Four equal spacers carry the upper frame of a mobile robot above its chassis.

- They stand between two flat, parallel steel plates, each 5 mm thick, whose facing sides are 222 mm apart.
- Each plate has a 9 mm hole on the spacer's axis, for an M8 screw driven from outside.
- From the robot's centre the axes lie at (±100, -105) and (±137, 160) mm.
- A battery with sides at x = ±125 mm slides past the rear pair, 12 mm from their axes.
- The worst load is a 250 N pull on the handle, 749 mm above the spacers' mid-height. With the weight above, it gives each spacer up to 450 N along its axis and 63 N across.
- Dry interior.

We need 1,200 a year.

The battery settles the diameter: its side passes 12 mm from the rear axes, so a 20 mm bar leaves 2 mm. Using the same bar at the front keeps all four alike.

That diameter is ample for the load. Held at both ends, a pillar bends by 63 × 222 / 2 = 7 N m. Its threaded end has a section modulus of about 765 mm³, so the stress is 9 MPa.

Aluminium 6061-T6 bar is turned, because both end faces must be square and the length of 222 mm sets how parallel the plates stand. Each end has an M8 thread 18 mm deep. An M8x20 screw through the 5 mm plate enters 15 mm, nearly twice its diameter, which suits aluminium, and still has 3 mm to spare. A 0.5 mm chamfer takes the burr off each rim, so that the face lies flat on its plate. Both ends are the same, so a pillar can't be fitted upside down.

The model, in CadQuery:

```python
"""Pillar."""

import cadquery as cq

PLATE = 5
CHASSIS_Z = 72
CHASSIS_TOP = CHASSIS_Z + PLATE
PILLAR_D = 20
DECK_TOP = 304
DECK_Z = DECK_TOP - PLATE
PITCH = {3: 0.5, 4: 0.7, 5: 0.8, 6: 1, 8: 1.25}


def tap(body, face, d, depth):
    """A blind thread, with the tap drill's hole three pitches deeper."""
    body = body.faces(face).workplane().hole(d - PITCH[d], depth + 3 * PITCH[d])
    return body.faces(face).workplane().hole(d, depth)


length = DECK_Z - CHASSIS_TOP
pillar = (
    cq.Workplane("XY")
    .circle(PILLAR_D / 2)
    .extrude(length)
    .edges("%CIRCLE")
    .chamfer(0.5)
)
pillar = tap(pillar, ">Z", 8, 18)
pillar = tap(pillar, "<Z", 8, 18)

result = pillar
```
